We need a lid for the head of a robot's forearm. Origin is the spindle's axis, x pointing outwards.

The head is 72 mm wide, with straight flanks from x = −52 to 17 and a pointed nose of two 55 mm arcs that meet at x = 46.5, rounded 8 mm. Behind it the forearm's cover, 4 mm high there, is cut back in a bow to x = −60. Through the lid pass the 20 mm spindle, a 15 mm lift screw at x = −47.5, and three 8 mm sliding rods at (35, 0) and (−28, ±28). Each rod needs a rubber wiper ring, 13.4 mm across and 5.5 mm high, standing 4 mm proud.

The head has M3 threads at (33, ±13.5) and (−14, ±31). A pulley turns 0.5 mm below the lid. The head is open there, 65 mm across and as far forward as x = 29, so that only its rim bears the lid. In an overrun the carriage lands with up to 8 J on these and on a stick-on ring round the spindle, 21 x 30 x 4 mm. 300 a year.

The lid is a flat plate, 8 mm thick. Half of that would end about level with the cover behind it, but would be too weak for the carriage's landing. With a pulley 0.5 mm below, nothing may hang from its underside. The outline repeats the head's flanks and nose, and its back bows out to fill the cover's cut.

Spindle and lift screw pass through 21 and 16 mm holes, with 0.5 mm of air all round. The rods have 8.6 mm holes, because they are guided elsewhere. Over each, a recess 13 mm across and 1.5 mm deep grips the 13.4 mm wiper ring and leaves 4 mm standing. The remaining 6.5 mm of plate bear the ring.

The landing sets the lid's thickness. If the rings give half of their 4 mm, 8 J make a peak of 2 x 8 J / 2 mm = 8 kN. The spindle's ring has 57% of their area and puts 4.6 kN on the middle of the 65 mm opening. That bends the lid with about 56 Nm. A lid of 4 mm has a section of 52 x 4 mm beside the two large holes, and would reach 400 MPa, where 6061-T6 yields at about 275.

At 8 mm, even hard rings that give only a third, and so press with 12 kN, make about 150 MPa. The lid then sags by about 0.25 mm, half of its gap to the pulley. In return it stands 4 mm above the cover's edge, and the lift loses 4 mm of travel at its lower end.

Four M3 x 12 screws are countersunk, so the top stays flat under the carriage. They reach 4 mm into the head's threads. The lid is milled from 6061-T6 flat bar, with a 0.5 mm chamfer round the top edge, and anodised black.

The part in CadQuery (millimetres):

```python
"""Head cap. Here x counts from the elbow's axis, 470 behind the spindle's (FORE), and z from the lid's underside."""

import cadquery as cq

FORE = 470
EDGE = 0.5  # lead-in chamfer; all other edges are broken by hand and drawn sharp
CLEAR = {3: 3.4, 4: 4.5, 5: 5.5, 6: 6.6, 8: 9}


def both_sides(points):
    return [(x, side * y) for x, y in points for side in (1, -1)]


HEAD_HALF = 36
HEAD_FROM = FORE - 52
CAP_T = 8  # bears the carriage's landing over the head's opening
NOSE_FROM, NOSE_TO, NOSE_R, NOSE_BLEND = FORE + 17, FORE + 46.5, 55, 8
CAP_BACK = FORE - 60
SCREW_X = FORE - 47.5
RODS = [(35, 0)] + both_sides([(-28, 28)])  # from the spindle
HEAD_RODS = [(FORE + x, y) for x, y in RODS]
WIPER_D = 13
WIPER_IN = 1.5
CAP_SCREWS = both_sides([(FORE + 33, 13.5), (FORE - 14, 31)])


def head_outline(back):
    """The head from above: straight flanks and a pointed nose; its back is bowed out to back."""
    return (
        cq.Workplane("XY")
        .moveTo(HEAD_FROM, -HEAD_HALF)
        .threePointArc((back, 0), (HEAD_FROM, HEAD_HALF))
        .lineTo(NOSE_FROM, HEAD_HALF)
        .radiusArc((NOSE_TO, 0), NOSE_R)
        .radiusArc((NOSE_FROM, -HEAD_HALF), NOSE_R)
        .close()
    )


result = (
    head_outline(CAP_BACK)
    .extrude(CAP_T)
    .edges("|Z")
    .filter(lambda e: e.Center().x > HEAD_FROM + 1)
    .fillet(NOSE_BLEND)
    .faces(">Z")
    .edges()
    .chamfer(EDGE)
    .faces(">Z")
    .workplane(origin=(0, 0, CAP_T))
    .pushPoints([(FORE, 0)])
    .hole(21)
    .pushPoints([(SCREW_X, 0)])
    .hole(16)
    .pushPoints(HEAD_RODS)
    .cboreHole(8.6, WIPER_D, WIPER_IN)
    .pushPoints(CAP_SCREWS)
    .cskHole(CLEAR[3], 6.72, 90)
)
```
